Behind the robot's battery hatch we need one soft layer that seals the opening and keeps the packs pressed on their plugs. All sizes are from the centre of the opening, which is 132 mm wide and 51 mm high. The hatch is an aluminium plate of 164 x 60 mm, 3 mm thick. Four metal stops, 9 mm across, hold it exactly 2 mm off the hull's face; they sit round its screws, on a pattern of 150 x 42 mm.

Two packs lie side by side. Each weighs 1.08 kg, has an end face of 65 x 50 mm, and ends level with the hull's face. Shocks reach 5 g. Mud and splashes come from the tracks, and the hatch is opened at every battery change. One per robot makes ten a year.

The packs end level with the face that has to be sealed, so one flat piece of closed-cell foam can do both jobs. It is cut from 3 mm sheet and glued to the hatch, so that it cannot be lost when the packs are changed.

At the stops it is squeezed to 2 mm, by a third, however hard the screws are tightened. Its four holes are 9 mm and fit round the stops.

At 5 g the packs push back with 2.16 x 5 x 9.81 = 106 N on 6500 mm². The foam must therefore press on them with at least 16.3 kPa.

The 3 mm hatch is too thin for that. On its 60 mm width 16.3 kPa makes 0.98 N/mm, which over the 150 mm between the stops can bow it by 5 x 0.98 x 150⁴ / (384 x 70 000 x 135) = 0.68 mm, if the screws do not stiffen its ends. As the foam eases, the two settle at about 0.4 mm: in the middle the foam is then 2.4 mm thick and presses with only some 10 kPa. The hatch's designer is therefore asked for a plate 5 mm thick; its M4 x 12 screws then still reach 12 - 5 - 2 = 5 mm into the hull. The foam is one that presses with at least 20 kPa at 2 mm, even when it has taken its set. At 20 kPa the bow is then at most 0.18 mm, which leaves 0.82 x 20 = 16.4 kPa in the middle.

The outline follows the hatch, 164 x 60 mm. That gives 16 mm of seal at the sides, between the stops, but only 4.5 mm above and below, which is the place to watch in a splash test.

CAD program (FreeCAD, mm):

```python
"""Hatch pad. Seals the hatch, and holds the packs on their plugs."""

import FreeCAD as App
import Part
from FreeCAD import Vector

BATTERY_PAD_T = 3  # closed-cell foam that presses with at least 20 kPa at 2 mm
HATCH_SIZE, HATCH_HOLES, HATCH_STOP_D = (164, 60, 5), (150, 42), 9


def corners(length, width):
    return [(i * length / 2, j * width / 2) for i in (-1, 1) for j in (-1, 1)]


HATCH_SCREWS = corners(*HATCH_HOLES)


def make_pad(length, width, t):
    pad = Part.makeBox(length, width, t, Vector(-length / 2, -width / 2, 0))
    upright = [e for e in pad.Edges if e.BoundBox.ZLength > t / 2]
    return pad.makeFillet(4, upright)


t = BATTERY_PAD_T
hole = HATCH_STOP_D

# The hatch's outline, with a hole for each stop
hatch = make_pad(*HATCH_SIZE[:2], t)
hatch = hatch.cut([Part.makeCylinder(hole / 2, t, Vector(x, y, 0)) for x, y in HATCH_SCREWS])

result = hatch
Part.show(result)
```
